Air cylinders leave our works with open G1/4 ports, and chips or dust must not get in before the hoses go on. Please design the closure: two a cylinder, 20,000 a year, thrown away after one use.

The port opens in a flat face. Its thread crests measure 11.8 mm across, the countersink at the mouth 14 mm, and the hole is 13.2 mm deep before it narrows. Nothing near the port stands above the face. On its longer side the face runs 22.5 mm from the port's centre; beyond that the cap's edge rounds down at a radius of 8 mm.

It has to push in by hand, stay put through packing and transport, and come out with one finger and no tool. It must leave no shavings in the thread. It holds no pressure. Storage can be as cold as -20 °C.

A throw-away closure that grips a thread without cutting itself should be soft and cheap. LDPE stays flexible in the cold, and one moulding includes the pull.

The plug is a thin cup with 0.9 mm walls, so it gives as it goes in. It tapers from 12.2 mm at the top to 12.0 mm at 4 mm depth, which makes it 0.2 to 0.4 mm tight on the thread crests. The last 2.5 mm narrows to 11 mm and finds the hole by itself. At 6.5 mm long it stays well clear of the port's bottom.

A 17 mm flange covers the 14 mm countersink and stops the plug on the face. From it a flat loop reaches 28 mm from the plug's centre, with a 20 mm wide opening and a 4 mm bar to pull on.

The loop is sized for the one-finger pull. A fingertip is some 16 to 20 mm wide and would not enter a straight loop 13 mm wide, which leaves an opening of only 9.4 mm. So the loop's sides splay out from the flange and leave 20 mm between them over the last 10 mm before the bar. The loop is turned to the face's longer side. There a reach of 25 mm would hold the bar's end only about 0.5 mm clear of the cap's rounded edge; 28 mm lifts it about 2 mm clear, so that a fingertip can catch it and bend the loop up, and leaves 15.5 mm between flange and bar.

Flange and loop share one thickness and lie in one plane, and the cup tapers away from them. The mould opens straight, without slides.

CAD program (CadQuery, mm):

```python
"""Port plug. The flange lies on the port face at z = 0; the pull loop points along +x."""

import cadquery as cq

PORT_CORE_D = 11.8
PLUG_FLANGE_D, PLUG_T = 17, 0.9
PLUG_D, PLUG_GRIP_D = PORT_CORE_D + 0.4, PORT_CORE_D + 0.2
PLUG_GRIP_L, PLUG_L, PLUG_END_D = 4, 6.5, 11
PLUG_PIP_D, PLUG_PIP_H = 5, 1.5
LOOP_W, LOOP_REACH, LOOP_SIDE, LOOP_BAR = 23.6, 28, 1.8, 4  # leaves 20 mm between the sides for a fingertip
LOOP_ROOT_W, LOOP_SPLAY_L = 13, 14  # the sides splay from this width at the plug's centre, then run parallel


def half_section(*corners):
    """The face (radius, z) that a turned shape is revolved from."""
    return cq.Workplane("XZ").polyline(corners).close()


def plug_cup_profile(wall=0.0):
    """(radius, z) of the plug's cup from the flange to the axis, outside or a wall further in."""
    floor = wall - PLUG_L
    return [(PLUG_D / 2 - wall, PLUG_T), (PLUG_GRIP_D / 2 - wall, -PLUG_GRIP_L), (PLUG_END_D / 2 - wall, floor),
            (PLUG_PIP_D / 2 - PLUG_T + wall, floor), (PLUG_PIP_D / 4 - PLUG_T + wall, floor + PLUG_PIP_H), (0, floor + PLUG_PIP_H)]


def loop_corners(reach, side=0.0):
    """(x, y) of the pull loop's corners, outside or a side's width further in."""
    root_y, bar_y = LOOP_ROOT_W / 2 - side, LOOP_W / 2 - side
    return [(0, -root_y), (LOOP_SPLAY_L, -bar_y), (reach, -bar_y), (reach, bar_y), (LOOP_SPLAY_L, bar_y), (0, root_y)]


loop = cq.Workplane("XY").polyline(loop_corners(LOOP_REACH)).close().extrude(PLUG_T).edges("|Z").edges(">X").fillet(1)
opening = (
    cq.Workplane("XY")
    .polyline(loop_corners(LOOP_REACH - LOOP_BAR, LOOP_SIDE))
    .close()
    .extrude(PLUG_T)
    .edges("|Z")
    .edges(">X")
    .fillet(0.5)
)
flange = cq.Workplane("XY").circle(PLUG_FLANGE_D / 2).extrude(PLUG_T)
cup = half_section((0, PLUG_T), *plug_cup_profile()).revolve(360, (0, 0, 0), (0, 1, 0))
hollow = half_section((0, PLUG_T), *plug_cup_profile(PLUG_T)).revolve(360, (0, 0, 0), (0, 1, 0))

result = loop.cut(opening).union(flange).union(cup).cut(hollow)
```
